- Joins a wooden pendulum bar to a sensor's shaft, without slip or wobble, so that the bar can be taken off and put back.
- Datum: the bar's rear face, on the shaft's axis.
- Shaft: 6 mm, with a flat 0.5 mm deep on its right side; it enters the bar by 9 mm.
- Bar: walnut, 22 wide and 12 thick. A round pocket can be cut in its rear face to suit; keep at least 3 mm of wood at the sides and 2 mm in front.
- An M3 screw comes through the bar's right side, 4.5 mm from the rear face, and has to press on the flat.
- One a year. The pull on it is about 3 N, with full turns both ways.

Wood cannot hold the thread of a screw that is often undone, so the thread goes into metal. Brass C360 turns and taps cleanly, and the piece is a plain ring from one bar.

It is 9 mm long, the full depth that the shaft enters, which guides the bar best against wobble. The outside is 13.9 mm for a 14 mm pocket, the difference being room for glue. That leaves 4 mm of wood at each side of the bar.

The wall is 3.95 mm thick, almost eight turns of M3 thread. The tapped hole goes through one wall only, at half length, where the screw meets the flat. All round edges have 0.5 mm chamfers, so the hub starts easily in the pocket and on the shaft.

CAD program (OpenSCAD, mm):

```openscad
// Bar hub.

$fn = 96;

LEAD_IN = 0.5;
ENCODER_SHAFT = 6;
HUB_D = 14;
HUB_L = 9;
HUB_PLAY = 0.1;

// Half section of the hub, with a lead-in at both ends of the bore and the rim.
module hub_profile() {
    r_in = ENCODER_SHAFT / 2;
    r_out = (HUB_D - HUB_PLAY) / 2;

    polygon([
        [r_in + LEAD_IN, -HUB_L],
        [r_out - LEAD_IN, -HUB_L],
        [r_out, -HUB_L + LEAD_IN],
        [r_out, -LEAD_IN],
        [r_out - LEAD_IN, 0],
        [r_in + LEAD_IN, 0],
        [r_in, -LEAD_IN],
        [r_in, -HUB_L + LEAD_IN]
    ]);
}

module hub() {
    difference() {
        rotate_extrude() hub_profile();

        // Radial screw hole, from the +x side into the bore.
        translate([HUB_D / 2, 0, -HUB_L / 2])
            rotate([0, -90, 0])
                cylinder(d = 3, h = HUB_D / 2);
    }
}

hub();
```
